- A hand tiller on a mobile robot pivots between two steel cheeks. This piece stops it upright.
- Datum: the pivot's axis, x rearward, z up.
- The cheeks' inner faces are 54.5 apart, and they end 85 above the pivot.
- The upright tiller's flat rear face, 50 wide, stands at x = 15 and must rest on this piece.
- A plastic cover passes close behind when the robot steers: stay in front of x = 25.
- Load: two hands pull the bar with 300 N, which makes 200 N m about the pivot.
- Yearly need: 300.

The higher the contact, the smaller the force, so the piece goes at the very top of the cheeks: 200 N m / 0.085 m = 2.35 kN at its upper edge.

A flat plate does the job. It spans the 54.5 mm gap, is welded to both cheeks, and so also ties them together at their free ends. It is laser cut from S235, a plain rectangle without holes.

It is 40 high and 5 thick. If the force were spread evenly over the whole plate, it would act 65 above the pivot, as 3.08 kN. With welds that held no moment, the plate would then see 3,080 x 54.5 / 8 = 21 N m, or 126 MPa. In fact the tiller's side walls press close to the cheeks, which is milder.

Its front face lies at x = 15, flat against the tiller. With 5 mm of thickness it ends at x = 20, clear of the cover.

The part in OpenSCAD (millimetres):

```openscad
// Tiller stop. It ties the cheeks together, and the upright post leans on it.
//
// Drawn flat: x runs across, y up from the floor (the pivot is at y = 130), and z rearward from the tiller's rear face (the brief's x = 15).

$fn = 96;

PLATE = 5;
POST_WIDE = 50;
CHEEK_TOP = 215;
TILLER_STOP_H = 40;
TILLER_WASHER_T = 2;
TILLER_PLAY = 0.5;
CHEEK_Y = (POST_WIDE + TILLER_PLAY) / 2 + TILLER_WASHER_T;

translate([-CHEEK_Y, CHEEK_TOP - TILLER_STOP_H, 0])
    cube([2 * CHEEK_Y, TILLER_STOP_H, PLATE]);
```
